A robot base stands on four legs, each 60 x 50 mm in section, but its levelling feet have to stand further out so that the machine can't rock. Please design the piece that carries a leg on its foot. Take the leg's centre as datum: the foot's M16 stud is upright and sits 120 mm away, in the direction of the leg's 50 mm side. A locknut tightens from below. When the robot brakes hard, two feet can carry the whole 215 kg, so allow 1.05 kN on one. The leg must not sink noticeably when that happens. Indoor use, 240 pieces a year.

This is a short cantilever. From the leg's face to the stud is 120 - 25 = 95 mm, so 1,050 N gives 100 N m.

A flat S235 plate, laser-cut and welded under the leg, does it in one piece. It is as wide as the leg, 60 mm, and 170 mm long, which leaves 25 mm beyond the stud's centre. At 15 mm thick the section modulus is 60 x 15² / 6 = 2,250 mm³ and the stress 44 N/mm². The end bends by 0.08 mm; a 10 mm plate would bend by 0.29 mm.

The thickness also holds the stud: M16 tapped straight through gives seven turns of thread, so no nut has to be welded on. The corners are rounded 4 mm.

The model, in CadQuery:

```python
"""Leg plate."""

import cadquery as cq

HEAVY_PLATE = 15
TUBE = 50
TUBE_WIDE = 60
TUBE_R = 4
OUTRIGGER = 120  # from the leg's centre to the foot's stud

plate = (
    cq.Workplane("XY")
    .center(0, OUTRIGGER / 2)
    .rect(TUBE_WIDE, TUBE + OUTRIGGER)
    .extrude(-HEAVY_PLATE)
    .edges("|Z")
    .fillet(TUBE_R)
    .cut(cq.Workplane("XY").center(0, OUTRIGGER).circle(16 / 2).extrude(-HEAVY_PLATE))
)

result = plate
```
